- One sixth of a round housing for mains gear. It also holds up the lamps above, and takes the mains inlet.
- Datum: the housing's axis, this part's own middle line (0°) and the floor plate it stands on.
- Floor and upper deck are 331 mm apart. Both have holes for an M5 screw at radius 136 mm, 0°, and an M4 screw at 134.6 mm, +27°.
- The housing slides into a 288 mm ring.
- The other five sixths share this part's outline, which makes 1,200 lengths a year; 200 of them are this part. Neighbours must overlap, so that no straight gap shows.
- Inlet at +15°, 206.4 mm up: flange 32 mm square, body 22 mm, M3 screws on a 24 mm square with nuts inside.
- Breaker with a 10 mm threaded neck, 37 mm above the inlet.
- An M4 earth screw at -14.5°, 70 mm up.
- Load when the machine is lifted: about 80 N of pull.

Twelve hundred lengths of 331 mm are close to 400 m of one outline a year, which pays for an extrusion die. The die then gives the details for nothing: a 2.4 mm wall, five outer ribs, a rounded bead that laps over the next segment, and two screw ports. With a port in the middle and one in the bead, four screws fix both place and angle. Each end is faced, and the ports are tapped 12.5 mm deep.

The inlet's flange is flat and the wall is curved. I mill a 34 mm square seat, 138.4 mm from the axis, through the ribs. Inside, 7 mm spot faces leave 2 mm of wall, so the nuts sit flat too. The breaker gets a 10.2 mm hole and the earth screw a 4.5 mm one.

The part is anodised, with threads and earth faces masked to keep the screws conducting.

The part in build123d (millimetres):

```python
"""Inlet segment."""

import math
from build123d import *

RIM_TOP = 549
RIM_T = 12.7
RIM_Z = RIM_TOP - RIM_T
LINER_T = 15
SPACER_L = 82.5
SHELF_TOP = RIM_Z - LINER_T - SPACER_L
BODY_R, WALL_R, WALL_T, HOUSING_L = 143, 139, 2.4, 331
FLUTE_RIBS = [(0, 13), (-9.3, 3), (9.3, 3), (-19.5, 3), (19.5, 3)]  # angle, width of the crest
BEAD_R, CREST_R = 11, BODY_R - 0.2
PORTS = {5: (136, 0, 4.6), 4: (134.6, 27, 3.6)}  # a segment's screw ports by thread: radius, angle, radius of the boss
INLET, INLET_Z, INLET_D, INLET_FLANGE, INLET_HOLES, INLET_SEAT = 105, 675, 22, 32, 24, 138.4
INLET_WALL, INLET_SPOT_D = 2, 7  # spot faces inside, for the inlet's nuts
BREAKER_Z, BREAKER_D = 712, 10
INLET_FACE, WALL_EARTH, WALL_EARTH_UP = 90, 75.5, 70  # the segment with the inlet has an earth screw of its own
FOOT_H = 25
FLOOR_T = 4.76
FLOOR_Z = SHELF_TOP + FOOT_H
FLOOR_TOP = FLOOR_Z + FLOOR_T
PITCH = {3: 0.5, 4: 0.7, 5: 0.8, 6: 1}
CLEAR = {3: 3.4, 4: 4.5, 5: 5.5, 6: 6.6}
TAP_DEPTH = {"castor": 9, "rib": 13, "rim": 9.2, "guide": 9, "swivel": 9.5, "stud": 13, "cover": 10, "port": 12.5, "pillar": 12.5, "rod": 14, "eye": 9.2, "pod": 7.5}
DOWN = (Align.CENTER, Align.CENTER, Align.MAX)
FLIP = Rot(180, 0, 0)


def polar(r, angle):
    return r * math.cos(math.radians(angle)), r * math.sin(math.radians(angle))


def grid(x, y):
    return [(i * x / 2, j * y / 2) for i in (-1, 1) for j in (-1, 1)]


def spoke(r, angle, z=0):
    """On a radius, with x outward."""
    return Rot(0, 0, angle) * Pos(r, 0, z)


def outward(r, angle, z=0):
    """On a radius, with z outward."""
    return spoke(r, angle, z) * Rot(0, 90, 0)


def bore(d, depth):
    Cylinder(d / 2, depth, align=DOWN, mode=Mode.SUBTRACT)


def tapped_ends(length):
    return [FLIP, Pos(0, 0, length)]


def segment_section():
    """A sixth of the housing: ribs outside, and at one edge a bead that laps over the next segment. Screw ports behind the middle rib and in the bead set its place."""
    inner, bead = WALL_R - WALL_T, spoke(BODY_R - BEAD_R, 30)
    with BuildSketch() as hollow:
        with Locations(bead):
            Circle(BEAD_R - WALL_T)
        Circle(inner)
        with Locations(spoke(0, 30) * Pos(0, 2)):
            Rectangle(BODY_R, 20, align=Align.MIN, mode=Mode.SUBTRACT)
    with BuildSketch() as lap:
        Circle(WALL_R + 0.4)
        with Locations(spoke(0, 30) * Pos(0, 4)):
            Rectangle(BODY_R, 20, align=Align.MIN, mode=Mode.INTERSECT)
    with BuildSketch() as cap:
        with Locations(bead):
            Circle(BEAD_R)
        with Locations(spoke(inner, 30) * Pos(0, 7)):
            Rectangle(20, 20, align=(Align.MIN, Align.MAX), mode=Mode.INTERSECT)
    with BuildSketch() as section:
        Circle(WALL_R)
        Polygon((0, 0), polar(2 * BODY_R, -28), polar(2 * BODY_R, 28), align=None, mode=Mode.INTERSECT)
        add(cap.sketch)
        for angle, crest in FLUTE_RIBS:
            with Locations(spoke(0, angle)):
                Polygon((WALL_R - 1, -crest / 2 - 1.2), (CREST_R, -crest / 2), (CREST_R, crest / 2), (WALL_R - 1, crest / 2 + 1.2), align=None)
        add(hollow.sketch, mode=Mode.SUBTRACT)
        add(lap.sketch, mode=Mode.SUBTRACT)
        for size, (r, angle, boss) in PORTS.items():
            with Locations(spoke(r, angle)):
                Circle(boss)
                Circle((size - PITCH[size]) / 2, mode=Mode.SUBTRACT)
                Polygon((0, 0), polar(8, 150), polar(8, 210), align=None, mode=Mode.SUBTRACT)
    return section.sketch


def port_ends(length):
    return [(spoke(r, angle) * end, size) for size, (r, angle, _) in PORTS.items() for end in tapped_ends(length)]


def segment(length):
    """Both ends are faced."""
    with BuildPart() as stave:
        extrude(segment_section(), length)
        for end, size in port_ends(length):
            with Locations(end):
                bore(size, TAP_DEPTH["port"])
    return stave.part


def spots(points, z, turn=Location()):
    return [Pos(x, y, z) * turn for x, y in points]


with BuildPart() as plain:
    add(segment(HOUSING_L))
    seat = outward(INLET_SEAT, INLET - INLET_FACE, INLET_Z - FLOOR_TOP)
    with BuildSketch(seat):
        RectangleRounded(INLET_FLANGE + 2, INLET_FLANGE + 2, 5)
    extrude(amount=10, mode=Mode.SUBTRACT)
    with Locations(seat):
        bore(INLET_D + 0.5, 6)
        with Locations(*grid(INLET_HOLES, INLET_HOLES)):
            bore(CLEAR[3], 6)
        with Locations(*spots(grid(INLET_HOLES, INLET_HOLES), -INLET_WALL)):
            bore(INLET_SPOT_D, 2)
    with Locations(outward(WALL_R, INLET - INLET_FACE, BREAKER_Z - FLOOR_TOP)):
        bore(BREAKER_D + 0.2, 6)
    with Locations(outward(WALL_R, WALL_EARTH - INLET_FACE, WALL_EARTH_UP)):
        bore(CLEAR[4], 6)

result = plain.part
```
